Underside of a palm-sized quadcopter, 200,000 a year. Datum: floor, midway between the motors; x to the tail, z up, mm.
- Upper shell: joint at z 19, but 22 under its four diagonal arms. Ø1.6 holes, 2.1 deep, lie 12.1 outboard of each motor and at (-18.8, ±9.3); Ø1.1 pilots at (1, ±13.4). Hooks with 0.35 barbs hang 7.4 inboard of each motor, 2.6 either side, to z 19.3.
- Motors: Ø8.5, at (±32, ±33), undersides z 11.5, leads inboard, 1.5 W of heat each.
- Lamps: 8.3 outboard, undersides z 23.7, legs 2.54 apart.
- Feet: Ø2 necks, 1.2 long, up from z 2.
- Camera board: underside z 8.1, holes (-10.3, ±4); card leaves at x 0.4, z 9.8, toward +y.
- Lens: Ø5, z 13.8, facing forward.
- Cell tray: underside z 10.7. The cell slides in from the tail.
Load: a 1 m drop at 60 g.

One piece has to meet many neighbours, so I mould it in ABS with 1 mm walls and let the mould's direction shape it. Belly, four struts and four pods all open upward.

In each pod three ribs form an 8.7 mm pocket for the motor, with ledges at z 11.4, 0.1 mm below the can. The inboard side stays free for the leads. Windows beside the can let the downwash cool it. They run up to the joint, so they need no slide. Only the lens bore and the card slot do.

The hooks catch under roofs at z 20.6, in niches that are open below. Six 1.5 mm pegs enter the upper shell's holes, and two recessed 1.6 mm holes take screws at the body. A 0.9 mm rib stands between each lamp's legs and stops 0.2 mm under it.

Inside, bosses carry the camera board, and ribs carry the tray and cradle the lens. The rear end is cut open for the cell.

The part in FreeCAD (millimetres):

```python
"""Lower shell. Belly with cell bay and camera room, four struts and their pods."""

import math
import FreeCAD as App
import Part
from FreeCAD import Vector

MOTOR_X, MOTOR_Y = 32, 33
CORNERS = {"front left": (-1, -1), "front right": (-1, 1), "rear right": (1, 1), "rear left": (1, -1)}
CAN_D, CAN_L, CAN_TOP = 8.5, 20, 31.5
CAN_FOOT = CAN_TOP - CAN_L
CAN_PLAY = 0.1
WALL, DRAFT = 1, 2
SEAM_Z, ARM_SEAM_Z, SEAM_PLAY = 19, 22, 0.2
CANOPY = [
    (-28.3, 0.9, 0.9, 20, 19.5, 0), (-27.3, 2.6, 2.6, 21.1, 20, 0.3), (-24.5, 6.2, 5.2, 23, 21.5, 0.6),
    (-21.7, 9.3, 7.4, 24.7, 22.8, 0.6), (-18, 12.2, 10, 26.5, 24.3, 0.5), (-14, 13.6, 12, 28, 25.3, 0.3),
    (-8, 15.2, 13.2, 29.6, 26, 0.1), (-2, 16.5, 13.3, 30.6, 26.6, 0), (4, 16.4, 13, 31, 26.8, 0),
    (10, 14.8, 12.5, 31.1, 26.2, 0), (14, 13.1, 11.9, 30.9, 25, 0), (19, 11.2, 10.7, 30.3, 23, 0),
    (23, 8.6, 8.6, 29.4, 22, 0), (27, 6.1, 6.1, 27.8, 21, 0), (31, 3.6, 3.6, 25.2, 20.5, 0),
    (33.4, 2, 2, 22.8, 20, 0), (34.3, 0.9, 0.9, 20.8, 19.5, 0)]
BELLY = [
    (-28.3, 0.9, 18, 0.5, 2.2), (-27.3, 2.6, 15.6, 1.2, 2.2), (-24.5, 6.2, 10, 3, 2.5), (-21.7, 9.3, 7.1, 4, 2.7),
    (-18, 12.2, 4.9, 5, 2.7), (-14, 12.8, 3.6, 6, 2.5), (-8, 12.8, 3.1, 7.5, 2.4), (-2, 12.8, 3.3, 8.5, 2.3),
    (4, 12.8, 3.8, 8.5, 2.4), (10, 12.7, 5, 7, 2.8), (14, 12.3, 6.8, 5.5, 4), (17, 12, 8.3, 4.5, 6), (20, 11.9, 8.8, 4, 7)]
CHEEK_BLEND = 3
RIDGE_HALF = 3.5
MOUTH_X, MOUTH_SLANT, TAIL_RISE = 17.5, 15, 0.5  # rear end of the cell bay, and headroom under the tail
ARM = [
    (-38, 4.5, 27.6, 1.9, 0.3, 19.7), (-33, 4.6, 27, 1.9, 0.3, 19.7), (-28, 4.1, 26, 2, 0.3, 19.9), (-24, 3.5, 25.7, 2.1, 0.3, 20.2),
    (-19, 3.3, 25.6, 2.2, 0.3, 20.3), (-14, 3.4, 25.8, 2.2, 0.3, 20.3), (-10, 4.1, 26.7, 2.4, 0.2, 20.2),
    (-6.5, 5.3, 28.1, 2.9, 0, 20.2), (-3, 6.2, 28.1, 3.5, 0, 20.3), (0, 6.4, 27.9, 3.7, 0, 20.3),
    (4, 6, 27.4, 3.7, 0, 20.3), (8, 4.8, 26.9, 3.7, 0, 20.3), (11.5, 3.4, 26.5, 3.6, 0, 20.5),
    (13.5, 2.3, 26.1, 3.2, 0, 20.7), (14.2, 1.5, 24.8, 2.8, 0, 21)]
POD = [
    (2, -2.4, 2.4, 2.4, 0), (4.3, -3.9, 4.1, 3.7, 0), (8, -5.3, 5.7, 4.9, 0.03), (12, -6.4, 7, 5.55, 0.08),
    (15, -7.1, 7.9, 5.75, 0.13), (18, -8.6, 8.9, 5.9, 0.2), (20, -10.5, 9.7, 6, 0.26), (22.5, -13.6, 10.8, 6.1, 0.32)]
ROOT_AT, ROOT_HALF, HEAD_HALF = -34, 4.9, 8  # the step in the seam under each arm
LED_AT = 8.3
LED_SEAT_Z = 24.7
LED_FLANGE_T = 1
WINDOW_FROM, WINDOW_TO, WINDOW_Z = -2, 3.2, 14.5
NICHE_AT, NICHE_W, NICHE_FROM, NICHE_Z = -7.4, 2, 2.25, 20.6  # the arm's clips catch under the roofs of these openings
CLIP_TIP_Z = 19.3
PEG_D = 1.5
PEG_H = 1.8
PEG_AT = 12.1
NOSE_PEGS = [(-18.8, -9.3), (-18.8, 9.3)]
RIB = 0.9
LEDGE_R, GUIDE_ANGLES, GUIDE_TOP, GUIDE_PLAY = 2.8, (-135, 0, 135), 21.6, 0.1  # ribs that carry and steady the motor
SCREW_L = 4
PILOT_D = 1.1
CLEAR_D = 1.6
HEAD_D = 2.7
BOSS_D = 3
PILOT_L = SCREW_L - 0.3
SHELL_SCREWS = [(1, -13.4), (1, 13.4)]
CELL_W = 20
CELL_X = -16
CELL_Z = 11.7
CELL_PLAY = 0.15
TRAY_T = 1
TRAY_WALL_T = 1.2
TRAY_WALL_H = 6.8
TRAY_X, TRAY_Z = CELL_X - CELL_PLAY - TRAY_WALL_T, CELL_Z - TRAY_T
BAY_LEDGE_Y, BAY_LEDGES = 7.8, [(-12, -1), (-12, 1), (0, -1), (11, -1), (11, 1)]  # ribs under the tray: x, side
BOARD_T = 0.8
CAMERA_Z = 8.1
CAMERA_TAB_W, CAMERA_TAB_Y = 15.6, 9.9  # under the mouth of the card's socket
CAMERA_SCREWS = [(-10.3, -4), (-10.3, 4)]
LENS_D, LENS_Z, LENS_SEAT_X = 5, 13.8, -22.1
CARD_W = 11
CARD_X = 0.4
CARD_RIDGE_T = 1
CARD_PLAY = 0.3
NAIL_W = 9
NAIL_H = 3.4
CARD_Z = CAMERA_Z + BOARD_T + 0.4
LENS_BASE = 6
LENS_BASE_L = 3
MARK_D = 1.8
MARK_H = 0.15
ARM_MARK_AT = -18  # a round pip under the two arms whose propellers turn anticlockwise, seen from above
FOOT_H = POD[0][0]
POD_FLOOR = 1.2
STEM_D = 2
X_AXIS, Y_AXIS, Z_AXIS = Vector(1, 0, 0), Vector(0, 1, 0), Vector(0, 0, 1)
ARMS = [App.Placement(Vector(sx * MOTOR_X, sy * MOTOR_Y, 0), App.Rotation(Z_AXIS, math.degrees(math.atan2(sy, sx))))
        for sx, sy in CORNERS.values()]


def placed(shape, place):
    return shape.transformed(place.toMatrix())


def polygon(points):
    return Part.makePolygon([*points, points[0]])


def plate(profile, half):
    """An (x, z) profile, as thick as half on each side of the middle plane."""
    face = Part.Face(polygon([Vector(x, -half, z) for x, z in profile]))
    return face.extrude(Vector(0, 2 * half, 0))


def turned(profile):
    """An (x, z) profile, revolved about the z axis."""
    return Part.Face(polygon([Vector(x, 0, z) for x, z in profile])).revolve(Vector(0, 0, 0), Z_AXIS, 360)


def loft(sections):
    return Part.makeLoft(sections, True, False, False, 8)


def lean(height, angle=DRAFT):
    return height * math.tan(math.radians(angle))


def row_at(rows, x):
    """The row at x, on smooth curves through the table's columns that never overshoot."""
    rates = [[(v - u) / (b[0] - a[0]) for u, v in zip(a, b)] for a, b in zip(rows, rows[1:])]
    slopes = [rates[0], *([2 * p * q / (p + q) if p * q > 0 else 0 for p, q in zip(a, b)] for a, b in zip(rates, rates[1:])), rates[-1]]
    k = min(max(sum(r[0] <= x for r in rows) - 1, 0), len(rows) - 2)
    h = rows[k + 1][0] - rows[k][0]
    t = (x - rows[k][0]) / h
    return [(1 + 2 * t) * (1 - t) ** 2 * a + t * (1 - t) ** 2 * h * p + t * t * (3 - 2 * t) * b + t * t * (t - 1) * h * q
            for a, b, p, q in zip(rows[k], rows[k + 1], slopes[k], slopes[k + 1])]


def wall_at(rows, x, column, wall):
    """How much a size of the table shrinks behind a wall that slopes along x."""
    return wall * math.hypot(1, (row_at(rows, x + 0.3)[column] - row_at(rows, x - 0.3)[column]) / 0.6)


def stations(start, end, count):
    """Places from start to end that lie closer toward both ends."""
    return [start + (end - start) * (0.4 * k / count + 0.3 * (1 - math.cos(math.pi * k / count))) for k in range(count + 1)]


def ovals(x, seam, main, cheek=None, ridge=0):
    """Points across x on a curve that stands on the seam (or hangs from it, if its height is negative), and its lean there.
    main and cheek are (half width, height, fullness) of two ovals that blend into each other."""
    side, half = math.copysign(1, main[1]), max(main[0], cheek[0] if cheek else 0)
    slope, line = min(lean(1, 1.5 * DRAFT), 0.2 * half / abs(main[1])), []
    for k in range(241):
        t = math.atan2(abs(main[1]) * math.sin(k * math.pi / 240), half * math.cos(k * math.pi / 240))
        c, s = math.cos(t), abs(math.sin(t))
        reach = [((abs(c) / a) ** n + (s / abs(b)) ** n) ** (-1 / n) for a, b, n in ([main, cheek] if cheek else [main])]
        blend = CHEEK_BLEND * s * s * min(1, half / 12) ** 2 + 1e-9
        r = max(reach) + (max(0, blend - abs(reach[0] - reach[1])) ** 2 / (4 * blend) if cheek else 0)
        y, z = r * c * (1 - slope * r * s / half), r * s
        line.append(Vector(x, y, seam + side * (z + ridge * max(0, 1 - abs(y) / min(RIDGE_HALF, 0.8 * half)) ** 1.5)))
    return line, Vector(0, slope, -side)


def spline(points, start, end):
    """A smooth cubic curve through evenly spaced points, with these derivatives at its ends."""
    ratios, rests = [0], [start]
    for a, b in zip(points, points[2:]):
        ratios.append(1 / (4 - ratios[-1]))
        rests.append(((b - a) * 3 - rests[-1]) * ratios[-1])
    slopes = [end]
    for ratio, rest in zip(reversed(ratios), reversed(rests)):
        slopes = [rest - slopes[0] * ratio, *slopes]
    inner = [p * 2 - q + (s * 2 + t) * (1 / 3) for p, q, s, t in zip(points[1:], points[2:], slopes[1:], slopes[2:])]
    poles = [points[0], points[0] + start * (1 / 3), *inner, points[-1] - end * (1 / 3), points[-1]]
    count = len(points)
    curve = Part.BSplineCurve()
    curve.buildFromPolesMultsKnots(poles, [4] + [1] * (count - 2) + [4], [float(k) for k in range(count)], False, 3)
    return curve.toShape()


def arch(curve, over, count):
    """The closed section under such a curve, run on past the seam by over."""
    line, right = curve
    left = Vector(0, -right.y, right.z)
    line = [line[0] + right * over, *line, line[-1] + left * over]
    run = [0]
    for a, b in zip(line, line[1:]):
        run.append(run[-1] + (b - a).Length)
    step = run[-1] / count
    points = [line[0]]
    for k in range(1, count):
        s = run[-1] * k / count
        i = sum(r <= s for r in run) - 1
        points.append(line[i] + (line[i + 1] - line[i]) * ((s - run[i]) / (run[i + 1] - run[i])))
    points.append(line[-1])
    edge = spline(points, right * (-step / right.Length), left * (step / left.Length))
    return Part.Wire([edge, Part.makeLine(line[-1], line[0])])


def belly(wall=0):
    """The hull under the seam, with its walls run up to the arms; with a wall, the room inside."""
    sections = []
    for x in stations(BELLY[0][0] + 2 * wall, BELLY[-1][0] - 0.5 + wall / 2, 26):
        _, hull, keel, cheek, fullness = row_at(BELLY, x)
        half = max(row_at(CANOPY, x)[1] - wall_at(CANOPY, x, 1, wall), (BELLY[-1][1] - wall) * (x > 0))
        main = (min(hull - wall_at(BELLY, x, 1, wall), half), keel + wall_at(BELLY, x, 2, wall) - SEAM_Z, fullness)
        sections.append(arch(ovals(x, SEAM_Z, main, (half, max(cheek - wall, 0.3), 2)), ARM_SEAM_Z - SEAM_Z + 0.5 + wall / 2, 36))
    return loft(sections)


def strut(wall=0):
    """The shallow cover under an arm; with a wall, its groove."""
    sections = []
    for x in stations(ROOT_AT - 1 - wall, -9 if wall else ARM[-1][0], 24):
        _, half, *_, under = row_at(ARM, x)
        main = (half - 1.1 * wall_at(ARM, x, 1, wall), under + wall - ARM_SEAM_Z, 3)
        sections.append(arch(ovals(x, ARM_SEAM_Z, main), 0.7 + wall / 2, 14))
    return loft(sections)


def pod(wall=0):
    """The tapered pod under a motor; with a wall, the room inside."""
    sections = []
    for z in stations(POD[0][0] + POD_FLOOR * wall, POD[-1][0] + wall / 2, 14):
        _, inboard, outboard, half, pinch = row_at(POD, z)
        ends = (-inboard - wall_at(POD, z, 1, wall), outboard - wall_at(POD, z, 2, wall))
        turns = [(math.cos(k * math.pi / 12), math.sin(k * math.pi / 12)) for k in range(24)]
        points = [Vector(c * ends[c > 0], s * (half - wall_at(POD, z, 3, wall)) * (1 - pinch * c * c), z) for c, s in turns]
        curve = Part.BSplineCurve()
        curve.interpolate(Points=points, PeriodicFlag=True, Parameters=[float(k) for k in range(25)])
        sections.append(Part.Wire([curve.toShape()]))
    return loft(sections)


def post(diameter, start, end, angle=1):
    """A round boss or hole that is the given size at z = start and widens toward z = end."""
    height = abs(end - start)
    return Part.makeCone(diameter / 2, diameter / 2 + lean(height, angle), height, Vector(0, 0, start), Vector(0, 0, end - start))


def blind_hole(diameter, depth):
    """What a core pin leaves: from z = 0 upward, with a lead-in."""
    r = diameter / 2
    return turned([(0, -0.3), (r + 0.15, -0.3), (r + 0.15, 0.05), (r, 0.3), (r, min(depth, 2.6)), (r - 0.05, depth + 0.01), (0, depth + 0.01)])


def rib(length, width, top):
    """A rib of the lower shell that is the given size at its top and widens down to the floor."""
    sections = []
    for z in (top, 0):
        x, y = length / 2 + lean(top - z, 0.7), width / 2 + lean(top - z, 0.7)
        sections.append(polygon([Vector(-x, -y, z), Vector(x, -y, z), Vector(x, y, z), Vector(-x, y, z)]))
    return Part.makeLoft(sections, True, True)


def across_arm(profile, at, width):
    """A (y, z) profile, drawn along an arm on both its sides."""
    face = Part.Face(polygon([Vector(at - width / 2, y, z) for y, z in profile]))
    prism = face.extrude(Vector(width, 0, 0))
    return [prism, prism.mirror(Vector(0, 0, 0), Y_AXIS)]


def below_seam():
    """All that lies under the seam of the shells: flat round the body, and a step higher under each arm and the tail."""
    block = Part.makeBox(200, 200, SEAM_Z + 20, Vector(-100, -100, -20))
    sections = []
    for z in (SEAM_Z, ARM_SEAM_Z):
        inset = lean(z - SEAM_Z, 3)
        shift = inset * math.tan(math.atan2(HEAD_HALF - ROOT_HALF, 8) / 2)
        start, tip = ROOT_AT + inset, ARM[-1][0] + 2 - inset
        root, head = ROOT_HALF - inset, HEAD_HALF - inset
        outline = [(start, -root), (-20 + shift, -root), (-12 + shift, -head), (tip, -head),
                   (tip, head), (-12 + shift, head), (-20 + shift, root), (start, root)]
        sections.append(polygon([Vector(x, y, z) for x, y in outline]))
    step = Part.makeLoft(sections, True, True)
    end, top = CANOPY[-1][0] + 2, SEAM_Z + TAIL_RISE
    tail = plate([(MOUTH_X + 1, SEAM_Z), (end, SEAM_Z), (end - 1, top), (MOUTH_X + 3, top)], BELLY[-1][1])
    return block.fuse([placed(step, place) for place in ARMS] + [tail])


def porch(wall=0):
    """The flat-faced bulge on the right of the belly that holds the card's socket; with a wall, the room inside"""
    out = CARD_PLAY + RIB - wall
    r = out + 0.1
    x, back = CAMERA_TAB_W / 2 + out - r, CAMERA_TAB_Y + out - 0.15
    centres = [(x, back - r), (-x, back - r), (-x, back - 7 + r), (x, back - 7 + r)]
    sections = []
    for height in (0, 6 + out):
        radius, z = r + lean(height, 1.5 * DRAFT), CAMERA_Z - out + height
        arcs = [Part.makeCircle(radius, Vector(*at, z), Z_AXIS, 90 * k, 90 * k + 90) for k, at in enumerate(centres)]
        edges = []
        for arc, following in zip(arcs, arcs[1:] + arcs[:1]):
            edges += [arc, Part.makeLine(arc.Vertexes[-1].Point, following.Vertexes[0].Point)]
        sections.append(Part.Wire(edges))
    return Part.makeLoft(sections, True, True)


def lower_skin():
    """The outside of the lower shell, as a solid."""
    leg = strut().fuse(pod())
    leg = leg.cut(blind_hole(STEM_D + 0.05, POD_FLOOR + 0.3).translated(Vector(0, 0, FOOT_H)))
    leg = leg.cut([Part.makeBox(NICHE_W, 4, 8, Vector(NICHE_AT - NICHE_W / 2, side * (NICHE_FROM + 2) - 2, NICHE_Z - 8)) for side in (1, -1)])

    # mouth of the cell bay
    mouth = plate([(MOUTH_X - lean(SEAM_Z, MOUTH_SLANT), 0), (30, 0), (30, 25), (MOUTH_X + lean(25 - SEAM_Z, MOUTH_SLANT), 25)], CELL_W)
    skin = belly().cut(mouth)
    skin = skin.fuse(porch())
    skin = skin.fuse([placed(leg, place) for place in ARMS])
    under = row_at(ARM, ARM_MARK_AT)[-1]
    mark = post(MARK_D, under - MARK_H, under + 0.5, 10).translated(Vector(ARM_MARK_AT, 0, 0))
    skin = skin.fuse([placed(mark, place) for place, (sx, sy) in zip(ARMS, CORNERS.values()) if sx != sy])
    skin = skin.cut([post(HEAD_D + 0.4, SEAM_Z - WALL, CAMERA_Z).translated(Vector(*at, 0)) for at in SHELL_SCREWS])
    return skin.cut([Part.makeCylinder(CLEAR_D / 2, 4 * WALL, Vector(*at, SEAM_Z - 2 * WALL)) for at in SHELL_SCREWS])


def lower_room():
    """The room in the lower shell, round its ledges and bosses, with the pods' windows"""
    well = pod(WALL)
    guide = rib(6, RIB, GUIDE_TOP).translated(Vector(LEDGE_R + 3, 0, 0))
    well = well.cut([guide.rotated(Vector(0, 0, 0), Z_AXIS, a) for a in GUIDE_ANGLES])
    # the can's pocket, with its lead-in
    r, mouth = CAN_D / 2 + GUIDE_PLAY, GUIDE_TOP - 1
    well = well.fuse(turned([(0, CAN_FOOT - CAN_PLAY), (r, CAN_FOOT - CAN_PLAY), (r + lean(mouth - CAN_FOOT, 0.7), mouth), (r + 0.6, ARM_SEAM_Z), (0, ARM_SEAM_Z)]))
    well = well.cut(lamp_rest())
    well = well.fuse(strut(WALL))
    window = plate([(WINDOW_FROM, WINDOW_Z), (WINDOW_TO, WINDOW_Z), (WINDOW_TO + 0.8, ARM_SEAM_Z + 1.5), (WINDOW_FROM - 0.4, ARM_SEAM_Z + 1.5)], HEAD_HALF - 1)
    window = window.makeFillet(1, [e for e in window.Edges if e.CenterOfMass.z < WINDOW_Z + 0.01 and e.BoundBox.YLength > HEAD_HALF and e.BoundBox.XLength < 1])
    well = well.fuse(window)
    # room for the clips to spring in
    well = well.fuse(Part.makeBox(NICHE_W, 2 * NICHE_FROM + 3, 4, Vector(NICHE_AT - NICHE_W / 2, -NICHE_FROM - 1.5, CLIP_TIP_Z - 0.2)))
    ledge = [(NICHE_FROM, WINDOW_Z), (HEAD_HALF, WINDOW_Z), (HEAD_HALF, ARM_SEAM_Z + 2), (NICHE_FROM + 0.9, ARM_SEAM_Z + 2), (NICHE_FROM + 0.5, ARM_SEAM_Z), (NICHE_FROM, NICHE_Z + 0.6)]
    well = well.cut(across_arm(ledge, NICHE_AT, NICHE_W))  # the niches' roofs, with a lead-in

    room = belly(WALL).fuse(porch(RIB))
    room = room.cut([rib(RIB, 8, TRAY_Z).translated(Vector(x, side * (BAY_LEDGE_Y + 4), 0)) for x, side in BAY_LEDGES])
    room = room.cut([rib(RIB, 8, CELL_Z + TRAY_WALL_H).translated(Vector(TRAY_X - RIB / 2 - CELL_PLAY, side * (BAY_LEDGE_Y + 4), 0)) for side in (1, -1)])  # back the tray's wall
    room = room.cut([post(HEAD_D + 0.4 + 2 * RIB, SEAM_Z, 0).translated(Vector(*at, 0)) for at in SHELL_SCREWS])
    room = room.cut([post(BOSS_D, CAMERA_Z, 0).translated(Vector(*at, 0)) for at in CAMERA_SCREWS])
    room = room.cut(rib(8, LENS_D + 2 * RIB, LENS_Z - 0.2).translated(Vector(LENS_SEAT_X - 4.08, 0, 0)))  # the lens's cradle, open above
    room = room.cut([rib(LENS_BASE_L, RIB, LENS_Z - LENS_BASE / 2).translated(Vector(LENS_SEAT_X, side * LENS_BASE / 3, 0)) for side in (1, -1)])  # and the shelf that levels it
    room = room.cut([post(BOSS_D - 0.4, SEAM_Z, 0).translated(Vector(*at, 0)) for at in NOSE_PEGS])
    pilot = blind_hole(PILOT_D, PILOT_L).rotated(Vector(0, 0, 0), X_AXIS, 180)
    room = room.fuse([pilot.translated(Vector(*at, CAMERA_Z)) for at in CAMERA_SCREWS])
    return room.fuse([placed(well, place) for place in ARMS])


def studs():
    """All of the lower shell that stands above the seam: pegs, and the tips of the LEDs' ribs."""
    peg = Part.makeCylinder(PEG_D / 2, PEG_H)
    peg = peg.makeChamfer(0.3, [e for e in peg.Edges if e.CenterOfMass.z > PEG_H - 0.01])
    arm_peg = peg.translated(Vector(PEG_AT, 0, ARM_SEAM_Z))
    tip = lamp_rest().common(Part.makeBox(20, 20, 20, Vector(0, -10, ARM_SEAM_Z)))
    return ([placed(arm_peg, place) for place in ARMS] + [peg.translated(Vector(*at, SEAM_Z)) for at in NOSE_PEGS]
            + [placed(tip, place) for place in ARMS])


def lamp_rest():
    """The rib that stands between an LED's legs and keeps it on its seat"""
    return rib(2, RIB, LED_SEAT_Z - LED_FLANGE_T - SEAM_PLAY).translated(Vector(LED_AT + 0.7, 0, 0))


def lens_bore(length=10):
    return Part.makeCylinder((LENS_D + 0.2) / 2, length, Vector(LENS_SEAT_X + 0.5, 0, LENS_Z), Vector(-1, 0, 0))


def card_slot(length=8):
    """The card's slot, widened in the middle for a fingernail"""
    width, height = CARD_W + 2 * CARD_PLAY, CARD_RIDGE_T + 2 * CARD_PLAY
    centre = Vector(CARD_X, CAMERA_TAB_Y, CARD_Z + CARD_RIDGE_T / 2)
    slot = Part.makeBox(width, length, height, centre - Vector(width / 2, 0, height / 2))
    nail = Part.Ellipse(centre + Vector(NAIL_W / 2, 0, 0), centre + Vector(0, 0, NAIL_H / 2), centre)
    nail = Part.Face(Part.Wire([nail.toShape()])).extrude(Vector(0, length, 0))
    return slot.fuse(nail).removeSplitter()


skin, room, under, above = lower_skin(), lower_room(), below_seam(), studs()
shell = skin.common(under)
shell = shell.cut(room)
shell = shell.cut([lens_bore(), card_slot()])
shell = shell.fuse(above)

result = shell.removeSplitter()
Part.show(result)
```
